Two opposed pawls in a centrifuge's spindle keep the rotor from lifting off: the rotor's hub folds them in as it is lowered, they spring out over its top edge, and a plunger on the axis retracts them. Each turns on a 3 mm pin, 10 mm from the axis, in a 6.4 mm slot through the 30 mm spindle with its floor 7 mm below the pin; the hub's 30 mm bore ends 26 mm above the pin in an edge that falls outward at 15°, a spring pushes up 3.6 mm from the axis and 3 mm below the pin's height, and the plunger's 4 mm tip comes down from 4.9 to 0.9 mm above it. The pair holds 100 N of lift at up to 4,200 rpm in a damp chamber; 6,000 are needed a year.

The pawl is a flat lever, so it is laser cut from 6 mm sheet, leaving 0.2 mm a side in the slot. Stainless 420 hardened to 48 HRC resists both damp and the rubbing of the hub.

The nose reaches 17.5 mm from the axis, 2.5 mm over the hub's edge, with 0.7 mm of play above it. Its underside has the same 15° slope. That face stands nearly square to the line to the pin, so lift pulls almost straight away from the pin and can't swing the pawl open. Most of its mass is above the pin, so speed swings it outward.

Strength is ample: 50 N acting about 4 mm off the middle of a 5.3 × 6 mm shank gives 200 / 28 = 7 MPa of bending, and the pull itself adds 50 / 32 = 1.6 MPa: about 9 MPa in all.

A tail reaches almost to the axis. The spring lifts it and the plunger presses it down, drawing the nose in by more than 5 mm. With no rotor fitted, a heel 0.1 mm above the slot's floor stops the outward swing.

The part in OpenSCAD (millimetres):

```openscad
// Pawl, lying flat: the origin is the pin's centre, x points away from the spindle's axis and y up along it.
// HUB_TOP and PAWL_Z are heights from a level 6 mm below the pin.

$fn = 96;

HEAD_R = 15;
HUB_TOP = 32;
RAMP_SLOPE = tan(15);
PAWL_T = 6;
PAWL_R = 10;
PAWL_Z = 6;
PAWL_PLAY = 0.7;
eps = 0.01;

// Points of the arc that rounds corner b, on the way from a to c.
function corner(a, b, c, radius) =
    let (
        from = [b.x - a.x, b.y - a.y],
        to = [c.x - b.x, c.y - b.y],
        heading = atan2(from.y, from.x),
        turn = atan2(from.x * to.y - from.y * to.x, from * to),
        side = sign(turn),
        start = [b.x, b.y] - from / norm(from) * radius * tan(abs(turn) / 2),
        centre = start + side * radius * [-sin(heading), cos(heading)],
        steps = max(2, ceil($fn * abs(turn) / 360))
    )
    [for (i = [0 : steps])
        let (angle = heading - side * 90 + turn * i / steps)
        centre + radius * [cos(angle), sin(angle)]];

// A face through corners [x, y, radius], counterclockwise.
module outline(points) {
    n = len(points);
    polygon([for (i = [0 : n - 1])
        each corner(points[(i + n - 1) % n], points[i], points[(i + 1) % n], points[i][2])]);
}

shank = sqrt(pow(HEAD_R, 2) - pow(PAWL_T, 2) / 4) - PAWL_R;
nose = HUB_TOP + PAWL_PLAY - PAWL_Z;
hook = [
    [shank, nose, 0.5],
    [7.5, nose - (7.5 - shank) * RAMP_SLOPE, 0.4],
    [7.5, nose + 2, 1],
    [3.5, nose + 7, 1],
    [0, nose + 7, 1]
];

module pawl() {
    difference() {
        linear_extrude(height = PAWL_T, center = true)
            outline([
                [-9.2, -3, 0.5],
                [-3, -3, 1],
                [0.5, -6.9, 1],
                [3.3, -6.9, 0.5],
                [4.3, 0, 5],
                each hook,
                [-2.5, 2.5, 2],
                [-9.2, 2.5, 0.5]
            ]);
        cylinder(h = PAWL_T + 2 * eps, r = 1.6, center = true);
    }
}

pawl();
```
